Two side brushes sweep dirt inward in front of a cleaning robot, each turning at about 170 rpm with up to 0.08 N m when it jams. With heights taken downward from the floor of the dish in which the brush turns (R14.5 there, opening to R26.6 at 10.6 mm), the room's floor is at 22 mm; the drive shaft is 5.85 mm thick, has two flats 4.6 mm apart from 1.3 mm on, where it begins to narrow by 0.6° a side, and ends at 6.8 mm with a thread-forming 2.2 mm screw in its end. Three bought bundles of nylon bristle, 4 × 2.2 mm at their fused root and 67 mm long, must reach a radius of about 70 mm. The owner replaces the brush with a screwdriver, and 200,000 are wanted a year.

I mould the hub over the three bundles, which saves gluing or clamping them by hand. PP is cheap and tough enough for an arm that knocks against door sills; chair legs meet only the bristles, as the arms end about 11 mm inside the robot's edge. It does not bond to nylon but shrinks onto the roots, so the pull-out force must be tested.

The hub has a 12.5 mm radius and clears the dish floor by 0.7 mm. Three arms end at a radius of 22 mm and hold 5 mm of each root, with about 1 mm of plastic around it. The bundles slope down by 38°: they meet the floor after some 16 mm and, unbent, reach 22 + 62 × cos 38° = 71 mm.

A flatted socket 5.5 mm deep takes the torque. In a jam its flats see 80 / (2 × 5.5 × 1.8² / 3) = 6.7 MPa, well within PP. The screw's head sinks into a recess. The brush is pulled off by its arms: the flutes between them are only 0.5 mm deep and run along the pull, so they help against turning but not for pulling.

CAD program (build123d, mm):

```python
"""Brush hub, about its axis. z runs down toward the room's floor; the dish's floor, from which the brief counts, is at z = 48."""

import math
from build123d import *

WALL = 2.2
DRAFT = 1
LEAST = 0.6
BELLY = 62.5
BIG, SMALL = 2.9, 2.2  # thread-forming screws
CLEAR = {BIG: 3.2, SMALL: 2.5}
RUN = 0.15
SHAFT_FLATS, SHAFT_END, NECK = 4.6, -9, -3
MAIN_BUSH = (6, 9, 4)
SHAFT_D = MAIN_BUSH[0] - RUN
DISH = [(14.5, 48), (22.5, 52.7), (26.6, 58.6)]  # bowl: edge of its floor, middle, rim
BRUSH_HUB_R = 12.5
BRUSH_TOP = 59.3
TUFT_AT = (22, 60)
TUFT_SLOPE = 38
TUFT_ROOT = 5
TUFT = (4, 2.2)
SLEEVE, ARMS = (6.4, 4.3), (0, 120, 240)


def polar(r, angle, about=(0, 0)):
    return about[0] + r * math.cos(math.radians(angle)), about[1] + r * math.sin(math.radians(angle))


def slope(angle):
    return math.tan(math.radians(angle))


DRIVE_Z = DISH[0][1] - WALL
ORIGIN = [(0, 0)]
SUB, CUT = Mode.SUBTRACT, Mode.INTERSECT


def belt(circles, inset=0):
    """The outline that runs anticlockwise round circles (x, y, r); a negative r makes a hollow bend."""
    circles = [(Vector(x, y), r - inset) for x, y, r in circles]
    runs = []
    for (a, ra), (b, rb) in zip(circles, circles[1:] + circles[:1]):
        side = math.degrees(math.atan2((b - a).Y, (b - a).X) - math.acos((ra - rb) / (b - a).length))
        runs.append((a + polar(ra, side), b + polar(rb, side), side))
    edges = []
    for (centre, r), (_, start, a0), (end, onward, a1) in zip(circles, runs[-1:] + runs, runs):
        sweep = (a1 - a0) % 360 if r > 0 else -((a0 - a1) % 360)
        edges += [Edge.make_three_point_arc(start, centre + polar(r, a0 + sweep / 2), end), Edge.make_line(end, onward)]
    return Face(Wire(edges))


def rect(x0, x1, y0, y1, r=0, inset=0):
    x0, x1, y0, y1, r = x0 + inset, x1 - inset, min(y0, y1) + inset, max(y0, y1) - inset, max(r - inset, 0.5) if r else 0
    if not r:
        return poly([(x0, y0), (x1, y0), (x1, y1), (x0, y1)])
    return belt([(x0 + r, y0 + r, r), (x1 - r, y0 + r, r), (x1 - r, y1 - r, r), (x0 + r, y1 - r, r)])


def slab(x0, x1, half, r=0, inset=0):
    return rect(x0, x1, -half, half, r, inset)


def poly(points):
    """A face through points; a pair of points in one place is an arc through the first to the second."""
    edges, here = [], points[0]
    for p in points[1:] + points[:1]:
        arc = isinstance(p[0], tuple)
        if p != here:
            edges.append(Edge.make_three_point_arc(here, *p) if arc else Edge.make_line(here, p))
        here = p[1] if arc else p
    face = Face(Wire(edges))
    return face if face.normal_at().Z > 0 else Face(Wire([e.reversed() for e in edges[::-1]]))


def around(sketch, angles):
    return [sketch.rotate(Axis.Z, a) for a in angles]


def pull(sketch, z0, z1, draft=DRAFT, mode=Mode.ADD, pair=False, r=0):
    """Extrudes sketches from z0 to z1, narrowing by the draft; pair: mirrored across y = 0 too; r rounds the edge at z1."""
    solids = []
    for face in sketch if isinstance(sketch, list) else [sketch]:
        way = (0, 0, abs(z1 - z0))
        solid = Solid.extrude_taper(face, way, draft) if draft else Solid.extrude(face, way)
        solid = solid.fillet(r, solid.faces().sort_by(Axis.Z)[-1].edges()) if r else solid
        solids.append((solid.mirror(Plane.XY) if z1 < z0 else solid).translate((0, 0, z0)))
    add(solids + [s.mirror(Plane.XZ) for s in solids if pair], mode=mode)


def posts(points, d, z0, z1, draft=LEAST, mode=Mode.ADD, r=0):
    """Round bosses, d across at z0, narrowing toward z1; r rounds the edge there."""
    high = abs(z1 - z0)
    planes = [Plane((x, y, z0), x_dir=(0.6, 0.8, 0), z_dir=(0, 0, z1 - z0)) for x, y in points]
    solids = [Solid.make_cone(d / 2, d / 2 - high * slope(draft), high, p) if draft else Solid.make_cylinder(d / 2, high, p) for p in planes]
    add([solid.fillet(r, level(solid, z1)) if r else solid for solid in solids], mode=mode)


def holes(points, d, z0, z1, draft=0, r=0):
    posts(points, d, z0, z1, draft, SUB, r)


def spin(profile, about=(0, 0), mode=Mode.ADD, start=0, arc=360):
    """Revolves a profile of (radius, z) about an upright axis."""
    face = (Plane.XZ * poly(profile)).rotate(Axis.Z, start)
    add(Solid.revolve(face, arc, Axis.Z).translate((*about, 0)), mode=mode)


def across(sketch, y0, y1, mode=Mode.ADD, angles=(0,)):
    """Extrudes a side view (x, z) from y0 to y1."""
    solid = Solid.extrude((Plane.XZ * sketch).translate((0, y0, 0)), (0, y1 - y0, 0))
    add([solid.rotate(Axis.Z, a) for a in angles], mode=mode)


def edges_where(shape, test):
    """The edges whose points all pass a test of (x, y, z)."""
    return shape.edges().filter_by(lambda edge: all(test(*edge.position_at(u)) for u in (0, 0.25, 0.5, 0.75, 1)))


def level(shape, height):
    return edges_where(shape, lambda x, y, z: abs(z - height) < 0.01)


def two_flats(d, flats):
    r, y = d / 2, flats / 2
    x = math.sqrt(r * r - y * y)
    return poly([(-x, -y), (x, -y), ((r, 0), (x, y)), (-x, y), ((-r, 0), (-x, -y))])


def flatted(grow=0):
    return two_flats(SHAFT_D + 2 * grow, SHAFT_FLATS + 2 * grow)


def on_tuft(along, off=0):
    """(radius, z) of a point on a brush arm, from the mouth of its sleeve."""
    return polar(off, TUFT_SLOPE + 90, polar(along, TUFT_SLOPE, TUFT_AT))


SKIRT_Z, SLEEVE_FOOT = DISH[0][1] + 0.7, on_tuft(-SLEEVE[1] / 2 * slope(TUFT_SLOPE), -SLEEVE[1] / 2)
ARM_UNDERSIDE = [(10, 51), ((14.6, 52.2), on_tuft(-6, -SLEEVE[1] / 2)), SLEEVE_FOOT]

r, half, seat, skirt = BRUSH_HUB_R, SLEEVE[1] / 2, DRIVE_Z - SHAFT_END, SKIRT_Z
with BuildPart() as arm:  # the half of its end toward the dish is upright
    across(poly([*ARM_UNDERSIDE, TUFT_AT, on_tuft(0, half), on_tuft(-6, half), ((13, 56.3), (9, 55.6))]), -SLEEVE[0], SLEEVE[0])
    pull(slab(0, 30, SLEEVE[0] / 2 + 0.15), skirt, BELLY + 1, mode=CUT)
with BuildPart() as hub:
    spin([(0, skirt), (r, skirt), (r - 0.1, 52.5), ((10.2, 57), (5.2, BRUSH_TOP)), (0, BRUSH_TOP)], start=60)
    add(around(arm.part, ARMS))
    holes([polar(r + 1.4, a + b) for a in ARMS for b in (40, 60, 80)], 4.2, BRUSH_TOP, skirt - 1, DRAFT)  # grip flutes
    spin([(4.6, skirt - 1), (r - 1.9, skirt - 1), (r - 2, 52.5), ((9, 55.5), (6.3, 57)), (6.2, seat), (4.7, seat - 0.5)], mode=SUB)
    holes(ORIGIN, 10, skirt - 1, DRIVE_Z - NECK + 0.5)
    holes(ORIGIN, 9.4, BRUSH_TOP + 0.1, seat + 1.5, 2)
    pull(flatted(0.04), DRIVE_Z - NECK + 0.4, seat, LEAST, SUB)
    holes(ORIGIN, CLEAR[SMALL], seat - 1, BRUSH_TOP)
    across(poly([on_tuft(a, s * TUFT[1] / 2) for a, s in ((-TUFT_ROOT, -1), (1, -1), (1, 1), (-TUFT_ROOT, 1))]), -TUFT[0] / 2, TUFT[0] / 2, SUB, ARMS)

result = hub.part
```
